Oil mist must stay out where a brake's lead enters a motor housing under a plastic hood. The hood is 30 x 20.5 mm with 1 mm front and 4 mm rear corner radii, and stops 0.8 mm above a flat on the housing, on two 4.6 mm bosses, 11.3 mm either side and 8.5 mm behind its front. The 6 mm lead enters through the hood's front, in an arched doorway of 8.2 mm whose centre lies 5.8 mm over the flat. Its two wires, with a plug of 5.6 x 3.2 mm on them, pass down a 9 x 6 mm round-ended window in the housing, 10.1 mm behind the front, and must not chafe on its metal edge. The wall there is 3.2 to 3.7 mm thick, and the plug, 8 mm long, comes to rest in the window with its top 0.8 mm over the flat. Supply 12,000 a year.

Three places need rubber: the hood's joint, the lead, and the window's edge. One moulding in NBR, which stands oil, serves all three, and leaves no seam between gasket and bush where mist could creep in.

The gasket follows the hood's outline and is 1 mm thick, so the 0.8 mm gap squeezes it by 20%. Its two holes are 4.8 mm, 0.1 mm clear of the bosses all round. At the front an arch of 8.6 mm rises from it, 3 mm long, with a 6 mm bore for the lead; the 8.2 mm doorway presses it onto the jacket.

A collar goes 2.8 mm down into the window and lines it with 0.8 mm of rubber. The opening that remains is 7.4 x 4.4 mm, and the plug still passes through it. The collar ends 0.4 to 0.9 mm short of the window's inner edge, which stays bare; but the plug stands there, and the wires leave it above the flat, so they don't reach that edge.

The model, in OpenSCAD:

```openscad
// Brake seal.

$fn = 96;
eps = 0.01;

hood_length = 20.5;
hood_width = 30;
hood_screw_x = 11.3;
hood_screw_y = 8.5;
hood_lead_z = 5;
hood_window_x = 0;
hood_window_y = 10.1;
hood_window_w = 9;
hood_window_length = 6;
hood_front_r = 1;
hood_rear_r = 4;
collar_wall = 0.8;
collar_depth = 2.8;
gasket_t = 1;
gasket_gap = 0.8;
bush_d = 8.6;
hood_stop_d = 4.6;
stop_play = 0.1;
bush_length = 3;
lead_d = 6;

axis = gasket_gap + hood_lead_z;

// The hood's two screws.
module hood_screws() {
    for (side = [-1, 1])
        translate([side * hood_screw_x, hood_screw_y])
            children();
}

// The way for the wires through the housing's top.
module hood_window(inset = 0) {
    w = hood_window_w - 2 * inset;
    d = hood_window_length - 2 * inset;
    translate([hood_window_x, hood_window_y])
        hull()
            for (side = [-1, 1])
                translate([side * (w - d) / 2, 0])
                    circle(d = d);
}

module hood_plan() {
    x = hood_width / 2;
    hull()
        for (side = [-1, 1]) {
            translate([side * (x - hood_front_r), hood_front_r])
                circle(hood_front_r);
            translate([side * (x - hood_rear_r), hood_length - hood_rear_r])
                circle(hood_rear_r);
        }
}

// The doorway of a lead: round above its axis, and widening a little to the floor.
module arch(d, height) {
    translate([0, height])
        circle(d = d);
    polygon([
        [-d / 2, height],
        [-d / 2 - 0.2, 0],
        [d / 2 + 0.2, 0],
        [d / 2, height]
    ]);
}

module seal() {
    difference() {
        union() {
            linear_extrude(gasket_t)
                difference() {
                    hood_plan();
                    hood_screws()
                        circle(hood_stop_d / 2 + stop_play);
                }
            translate([0, 0, -collar_depth])
                linear_extrude(collar_depth + gasket_t / 2)
                    hood_window();
            translate([0, bush_length, 0])
                rotate([90, 0, 0])
                    linear_extrude(bush_length)
                        arch(bush_d, axis);
        }
        linear_extrude(2 * (collar_depth + eps), center = true)
            hood_window(collar_wall);
        translate([0, 0, axis])
            rotate([90, 0, 0])
                cylinder(d = lead_d, h = 3 * bush_length, center = true);
    }
}

seal();
```
